- This link closes a robot's leg on the outside of the wheel, from a free knee to the wheel's axle, 100 mm apart. The same piece serves left and right.
- Datum: inner plane, heights outward.
- At the knee: an 8 x 19 mm needle thrust bearing against the inner plane; a sleeve nut with a 4 x 10 barrel and a 6 x 3 head, the head's underside at 2.4.
- At the axle: a bearing cap 24 mm across lies against the inner plane, with a ring 12 to 14 mm across and 0.8 high that enters the link, and three 2.5 mm holes on a 19 mm circle for 2.2 mm screws that reach 4.5 in.
- The link must shut in the outer race of a bearing, flange 10.2 mm, flush at 0. Its inner race, 6.4 mm outside, turns, as does a screw head 5.7 across and 1.65 high on it.
- A 20 N side knock lands here, at the axle; the leg's other link takes half.
- 800 a year, some in other lengths.

With other lengths to supply, a powder-printed PA12 bar beats a tool. It is 6 mm thick and 15 wide, with two 6.4 mm slots. The half of the knock that stays here bends the knee end with 10 N x 100 mm; on about 8.6 x 6 mm beside the bore that is 19 MPa.

The axle end is a 25 mm disc, just wider than the cap. A 7 mm hole clears the turning screw head, and an 8.2 mm relief, 0.6 deep, clears the inner race. The land outside the relief shuts in the bearing's flange. A groove with 0.2 mm a side takes the cap's ring and places the cap for its screws. These have only 0.15 mm a side in the cap's holes, so it is they that centre it in the end.

There are six pilot holes for three screws, which leaves a spare set if a thread strips. Each breaks through the outer face at 1 mm.

The sleeve nut is glued into a bore 0.4 mm oversize, on a jig, and a 7.6 mm spigot guides the thrust bearing.

The model, in CadQuery:

```python
"""Outer shank."""

import math
import cadquery as cq

SHANK = 100
EDGE_R = 1
PLAY = 0.2                                     # a side between printed faces, which stray by 0.15
BOND = 2 * PLAY                                # on the diameter, round a bush or pin that is glued into a printed bore
TAPPING_PILOT = 1.7
LEAD_IN = 0.3
THIGH_T = 6.5
KNEE_GAP = 1.5
SHANK_Z = THIGH_T + KNEE_GAP
THRUST = (8, 19, 4)                            # AXK0819 between two AS0819 washers
KNEE_PIN = (4, 10)
KNEE_HEAD = (6, 3)
BUSH_FLANGE = (8, 1)
KNEE_RECESS, KNEE_SPIGOT = 2, 2.2              # the bush's flange lies so deep, and the shank's spigot guides the needle cage
KNEE_SHIMS, KNEE_PLAY = (4.05, 8, 0.6), 0.04   # the pack runs from 0 to 1.2, as four printed faces stray by 0.6 together
BUSH_Z = KNEE_RECESS - BUSH_FLANGE[1]
KNEE_SCREW_Z = BUSH_Z - KNEE_PLAY - KNEE_SHIMS[2]
KNEE_HEAD_Z = KNEE_SCREW_Z + KNEE_PIN[1]
SHANK_T, SHANK_W, SLOT_W = 6, 15, 6.4
OUTER_SLOTS = [(18, 42), (57, 83)]
OUTER_END_D = 25
BLEND_R = 25
AXLE_SINK, AXLE_HOLE, AXLE_RELIEF = (11, 3.5), 7, (8.2, 0.6)      # the relief over the bearing's inner ring
CAP_PCD = 19
CAP_SCREWS = 3
CAP_VENT = 1                                   # the pilot holes for its screws break through the shank's outer face so wide
CAP_PILOT = (12, 14, 0.8)                      # a ring that places the cap in a groove of the shank

# where the blends touch the bar and the round end
half_w, end_r = SHANK_W / 2, OUTER_END_D / 2
blend_y = half_w + BLEND_R
blend_dx = math.sqrt((end_r + BLEND_R) ** 2 - blend_y ** 2)
blend_x = SHANK - blend_dx
share = end_r / (end_r + BLEND_R)
touch_x, touch_y = SHANK - blend_dx * share, blend_y * share

# a slotted bar from the knee to a round end on the axle
shank = (
    cq.Workplane("XY")
    .moveTo(0, half_w)
    .lineTo(blend_x, half_w)
    .tangentArcPoint((touch_x, touch_y), relative=False)
    .threePointArc((SHANK + end_r, 0), (touch_x, -touch_y))
    .tangentArcPoint((blend_x, -half_w), relative=False)
    .lineTo(0, -half_w)
    .threePointArc((-half_w, 0), (0, half_w))
    .close()
    .extrude(SHANK_T)
    .faces(">Z").edges().fillet(EDGE_R)
    .faces("<Z").edges().fillet(EDGE_R / 2)
)
for first, last in OUTER_SLOTS:
    shank = shank.cut(
        cq.Workplane("XY")
        .center((first + last) / 2, 0)
        .slot2D(last - first, SLOT_W)
        .extrude(SHANK_T)
    )

# the spigot for the knee's thrust bearing and the bore for its sleeve nut
spigot = (
    cq.Workplane("XY")
    .circle(THRUST[0] / 2 - PLAY)
    .extrude(-KNEE_SPIGOT)
    .faces("<Z").edges().chamfer(LEAD_IN)
)
shank = (
    shank.union(spigot)
    .faces(">Z").workplane(origin=(0, 0, SHANK_T))
    .cboreHole(KNEE_PIN[0] + BOND, KNEE_HEAD[0] + BOND, SHANK_T - (KNEE_HEAD_Z - SHANK_Z))
    .edges(cq.selectors.NearestToPointSelector((0, 0, SHANK_T)))
    .chamfer(LEAD_IN)
)

shank = (
    shank.faces(">Z").workplane(origin=(SHANK, 0, SHANK_T))
    .cboreHole(AXLE_HOLE, AXLE_SINK[0], AXLE_SINK[1])
)

# a relief over the bearing's inner ring and a groove for the cap's pilot
relief = cq.Workplane("XY", origin=(SHANK, 0, 0)).circle(AXLE_RELIEF[0] / 2).extrude(AXLE_RELIEF[1])
groove = (
    cq.Workplane("XY", origin=(SHANK, 0, 0))
    .circle(CAP_PILOT[1] / 2 + PLAY)
    .circle(CAP_PILOT[0] / 2 - PLAY)
    .extrude(CAP_PILOT[2] + 2 * PLAY)
)
shank = shank.cut(relief).cut(groove)

# pilot holes for the cap's screws, and a spare set between them
for d, depth in [(TAPPING_PILOT, SHANK_T - 1), (CAP_VENT, SHANK_T)]:
    shank = shank.cut(
        cq.Workplane("XY", origin=(SHANK, 0, 0))
        .polarArray(CAP_PCD / 2, 0, 360, 2 * CAP_SCREWS)
        .circle(d / 2)
        .extrude(depth)
    )

result = shank
```
